A foam-milling spindle needs something at its nose to hold a dust shoe of up to 2 kg. The spindle lies along a mounting plate 180 mm wide and 26 thick; your part goes on the plate's end face.

Measure x outward from the plate's back and y across from its middle. The end face has M6 threads at x 13, y 0 and ±60. The spindle's axis is at x 94. Its nose is 106 mm in diameter for the first 14 mm beyond the end face, and 124 mm behind that. The shoe hangs on two M6 screws at x 80, y ±74.

The spindle is fitted after your part and moves straight in toward the plate, so the way must stay open. Keep within 20 mm of the end face, since tool holders are changed in front. Only a few tens a year are wanted.

The spindle comes in sideways, so the collar is a fork and not a ring. Its slot is 108 mm wide, open at the outer side, and ends in a half circle round the spindle's axis. That leaves 1 mm round the 106 mm nose.

Lengthwise a flat back would leave no gap. The 124 mm part of the nose starts level with the end face, just where such a back would lie, and overlaps the collar by 8 mm round the slot; a plate or spindle a tenth of a millimetre out would jam on the way in. So the back is milled 1 mm deep from x 28 outward, which leaves 1 mm lengthwise too, and prongs 11 mm thick.

It is a flat shape, so I laser-cut it from 12 mm 6061-T6, then mill the step in its back, and drill, counterbore and tap it. Twelve millimetres lets the M6 heads sink 7 mm, out of the way of the shoe, with 5 mm left to clamp. It also leaves the two shoe screws 11 mm of full thread, right through the prongs.

The collar is 180 mm wide, like the plate, so each prong is about 37 mm across where the shoe hangs, ample for 2 kg. The prongs reach to x 100, just past the spindle's axis, and their outer corners are cut back.

The model, in CadQuery:

```python
"""Nose collar. x and y run as on the plate; z = 12 lies on the plate's end face, and z = 0 faces the dust shoe."""

import cadquery as cq

CLEARANCE = {6: 6.6}  # ISO 273, medium
COUNTERBORE = {6: 11}
STOCK = 4  # machining allowance on castings

MOUNT = (180, 26)  # width, thickness
COLLAR_THICKNESS = 12
COLLAR_SCREWS = [(MOUNT[1] / 2, y) for y in (-60, 0, 60)]
SHOE_SCREWS = [(80, y) for y in (-74, 74)]  # they take a dust shoe

collar = (
    cq.Workplane("XY")
    .moveTo(0, -90)
    .lineTo(84, -90)
    .lineTo(102, -54)
    .lineTo(94, -54)
    .threePointArc((40, 0), (94, 54))
    .lineTo(102, 54)
    .lineTo(84, 90)
    .lineTo(0, 90)
    .close()
    .extrude(COLLAR_THICKNESS)
)
collar = collar.edges("|Z").edges("<Y or >Y").edges(">X").fillet(14)
collar = collar.edges("|Z and (<X or >X)").fillet(3)

# from x 28 outward, the back stands 1 clear of the 124 part of the spindle's nose
COLLAR_RELIEF = (
    cq.Workplane("XY", origin=(78, 0, COLLAR_THICKNESS - 1))
    .rect(100, 220)
    .extrude(STOCK)
)

result = (
    collar.cut(COLLAR_RELIEF)
    .faces("<Z")
    .workplane(origin=(0, 0, 0))
    .pushPoints(COLLAR_SCREWS)
    .cboreHole(CLEARANCE[6], COUNTERBORE[6], 7)
    .faces("<Z")
    .workplane(origin=(0, 0, 0))
    .pushPoints(SHOE_SCREWS)
    .hole(6)
)
```
